A cast cable duct on the side of a robot needs a cover, through whose opening fitters draw and tie the harness.

Origin is the shoulder axis, x forward, z up. The opening is a curved slot about 60 mm wide. It has a 30 mm radius round (0, 0) and 23 mm round (-67, -102). Its rear edge follows a 177 mm radius about (-210, 40), its front edge 182 mm about (-145, 48). M4 threads, 7.3 mm deep, are at (-21, 29), (34, -11), (-7, -79), (-70, -131), (-88, -81) and (-51, -25). The seat lies 3.8 mm below the duct's outer face, in a recess whose wall runs 12.6 mm outside the opening, and carries a seal 0.8 mm thick when tight. Along the middle of the front edge the duct's rounded corner lowers the recess's rim by up to 2 mm. Only screw heads may stand proud. Allow for a 300 N knock in the middle, and for coolant. We need 400 a year.

With 3.8 mm of depth and 0.8 taken by the seal, a 3 mm sheet lies flush with the outer face. But where the duct's rounded corner lowers the rim, a square front edge would stand up to 2 mm proud and could catch. So the lid's top edge is milled to a 2 mm radius all round before the lid is painted. That leaves 3 - 2 = 1 mm of upright side, and the rim at its lowest is 3.8 - 0.8 - 2 = 1 mm above the lid's underside. From there the lid rises in a curve to the level of the outer face, and only the screw heads stand above that. Aluminium 5052-H32 stands coolant well; it is laser-cut, milled, tumbled and painted.

The outline follows the opening 12 mm further out all round. Its ends have radii of 42 and 35 mm, the rear edge 165 mm and the front 194 mm. That gives the seal a continuous land and puts the six 4.5 mm holes about 6 mm inside the edge.

A 300 N knock in the middle of the 60 mm span, carried by a strip as wide as the span, gives 300 × 60 / 4 / (60 × 3² / 6) = 50 MPa. That is far below the sheet's yield, so the lid needs no ribs or folds. M4 × 10 button screws reach 6.2 mm into the threads.

The part in CadQuery (millimetres):

```python
"""Shoulder lid, drawn flat: x runs forward, y up and z out of the duct, from the seal's face; the shoulder axis is at x = 180, y = 430."""

import math
import cadquery as cq

J2_X, J2_Z = 180, 430
CLEAR = {3: 3.4, 4: 4.5, 5: 5.5, 6: 6.6, 8: 9, 10: 11}
LID_THICK = 3
LID_EDGE = 2  # radius of the top edge, as the duct's rounded corner lowers the recess's rim by up to 2 in front
SHOULDER_LID = [(J2_X, J2_Z, 42), (-30, 470, -165), (113, 328, 35), (35, 478, 194)]
SHOULDER_LID_SCREWS = [(159, 459), (214, 419), (173, 351), (110, 299), (92, 349), (129, 405)]


def tangents(outline):
    """An outline is a belt laid anticlockwise round circles; a negative radius is a hollow. Gives (circle, angle of normal in, angle of normal out) for each."""
    def normal(a, b):
        return math.atan2(b[1] - a[1], b[0] - a[0]) - math.acos((a[2] - b[2]) / math.dist(a[:2], b[:2]))
    normals = [normal(a, b) for a, b in zip(outline, outline[1:] + outline[:1])]
    return [(circle, normals[k - 1], normals[k]) for k, circle in enumerate(outline)]


def swing(r, a, b):
    angle = (b - a) % (2 * math.pi)
    return angle if r > 0 else angle - 2 * math.pi


def belt(outline):
    """The closed wire round an outline."""
    def at(circle, angle):
        x, y, r = circle
        return x + r * math.cos(angle), y + r * math.sin(angle)
    path = cq.Workplane("XY")
    for k, (circle, a, b) in enumerate(tangents(outline)):
        start = at(circle, a)
        path = path.lineTo(*start) if k else path.moveTo(*start)
        path = path.threePointArc(at(circle, a + swing(circle[2], a, b) / 2), at(circle, b))
    return path.close()


lid = (
    belt(SHOULDER_LID)
    .extrude(LID_THICK)
    .faces(">Z")
    .edges()
    .fillet(LID_EDGE)
    .faces(">Z")
    .workplane(origin=(0, 0, 0))
    .pushPoints(SHOULDER_LID_SCREWS)
    .hole(CLEAR[4])
)

result = lid
```
